We need the piece that joins a landing skid to a leg on a 110 kg unmanned helicopter; 1,200 a year.

Datum: the axis of the lower skid tube, with heights measured up the skid's plane, which leans 12° from vertical. The skid is 20 mm tube in 6061, with a 1.5 mm wall. It passes under the post, loops up, and its cut end meets the post's side edge at height 116, 18 mm from the post's centre line.

The leg is a 36 × 20 mm box tube with 4 mm corner radii, lying flat against the post's outer face, from height 14 upward. It has 6.6 mm holes on its centre line at heights 34 and 104.

A hard landing pushes up with 3 kN, vertically. Expect mud, stones and farm chemicals.

Both runs of the skid tube have to become one piece with the post, so I weld them. That asks for 6061-T6, like the tube; 7075 would crack at the weld. A flat plate serves for the post, laser-cut and tumbled, but the upper tube needs an end disc as well.

It is 36 mm wide, so the leg covers it and the upper tube end lands on its edge. It starts at height 10, on the crown of the lower tube, and ends at 132, so that its 4 mm corner radii begin 2 mm above the upper tube's weld face.

As the skid is drawn, its upper tube butts straight on to the post, and falls short. The tube is 20 mm across and the plate's edge only 5 mm, so they meet at two spots, about 15 mm² of the tube wall's 87 mm², and the bore stays open to mud and chemicals. So I ask the skid's designer, before any are made, to cut the tube back 3 mm at each end and close it with a welded 20 × 3 mm disc of 6061, whose face lands on the post's edge, still 18 mm from the centre line. The disc is then welded to the post with a 2 mm fillet down each face: two 19 mm runs with a 1.4 mm throat, about 53 mm². The outer one is dressed flat, and clears the leg's rounded corner by 0.2 mm. A 2 mm vent in the disc, 6.5 mm inboard of its centre and so clear of the post and its weld, lets the hot air out, and is sealed afterwards.

Thickness comes from the lean. The 3 kN puts 0.62 kN across the plate, and over the 14 mm up to the leg's end that is 8.7 N m. At 5 mm this gives 58 MPa, plus 16 MPa of direct load, below the roughly 110 MPa that 6061 keeps beside a weld. At 4 mm the sum would be 111. Two 6.6 mm holes match the leg, and each M6 bolt bears on the plate with about 49 MPa.

CAD program (CadQuery, mm):

```python
"""Skid post, lying flat: x runs along the skid, y up its plane from the lower tube's axis."""

import cadquery as cq

CLEAR = {3: 3.4, 4: 4.5, 5: 5.5, 6: 6.6, 8: 9, 10: 11}

LEG_W = 36
SKID_D = 20
LOOP_H = 116
POST_T, POST_BOLTS = 5, (34, 104)

result = (
    cq.Workplane("XY", origin=(0, SKID_D / 2, 0))
    .box(LEG_W, LOOP_H + 16 - SKID_D / 2, POST_T, centered=(True, False, True))
    .edges("|Z and >Y")
    .fillet(4)
    .faces(">Z")
    .workplane(origin=(0, 0, 0))
    .pushPoints([(0, v) for v in POST_BOLTS])
    .hole(CLEAR[6])
)
```
